Oil for opening a grapple has to get from the valve pad at one end of its cylinder to a block at the other: 250 bar, 30 l/min, 100 pipes a year.

Datum is the cylinder's axis. Pad and block each have a socket of 10.2 mm diameter, 5 mm deep, facing the same side. The sockets' centre lines are parallel, 57 mm above the axis and 121 mm apart along it, with their mouths 20 mm to the side. A 7 mm oil way lies behind each.

The barrel's radius is 46.5 mm. A frame cheek stands 75 mm to the side of the axis, and a hose fitting occupies the space beside the pad from 70 mm above the axis upward. Pipe, pad and block move together. The pipe goes in last and must be oil-tight for life, so its joints need access all round.

Both sockets face the same way, so a flat U slides into them in one movement after everything else is fixed. It stays in the plane 57 mm above the axis, where its 10 mm diameter passes 8 mm under the hose fitting.

Hydraulic tube of 10 × 1.5 mm matches the 7 mm oil ways. At 250 bar the wall sees 25 × 10/(2 × 1.5) = 83 MPa, low for S355, which also welds to pad and block. At 30 l/min the oil runs at 13 m/s, fast, but over a short length.

Each leg has 20 mm of straight: 5 mm in the socket and 15 mm free for a TIG torch to go round. The bends have a 20 mm centre-line radius, twice the diameter, which a simple bender makes without a special mandrel. The long run then lies nearly 28 mm off the barrel and 15 mm inside the cheek.

CAD program (build123d, mm):

```python
"""Feed pipe. Its legs lie along y, from y = 0.

The origin is the middle of the pad socket's floor, 57 above the cylinder's axis and 15 to its side.
x points up from the axis, and z runs along the cylinder from pad to block.
"""

from build123d import *

CYL_EYE_FOOT = 44
CAP_T = 7
CAP_BEVEL = 5.5
BARREL_Z, BARREL_L = CYL_EYE_FOOT + CAP_T, 198
GLAND_L = 31
PAD_Z = BARREL_Z + CAP_BEVEL + 7.5
CYL_PORTS_Z = (PAD_Z + 9, BARREL_Z + BARREL_L - GLAND_L)
PAD_ROD_PORT = PAD_Z + 33
PIPE_D = 10
PIPE_WALL = 1.5
PIPE_BEND = 20
PIPE_LEG = 20
PIPE_SPAN = CYL_PORTS_Z[1] - PAD_ROD_PORT

out = PIPE_LEG + PIPE_BEND
with BuildPart() as pipe:
    with BuildLine(Plane.YZ):
        FilletPolyline((0, 0), (out, 0), (out, PIPE_SPAN), (0, PIPE_SPAN), radius=PIPE_BEND)
    with BuildSketch(Plane.XZ):
        Circle(PIPE_D / 2)
        Circle(PIPE_D / 2 - PIPE_WALL, mode=Mode.SUBTRACT)
    sweep()

result = pipe.part
```
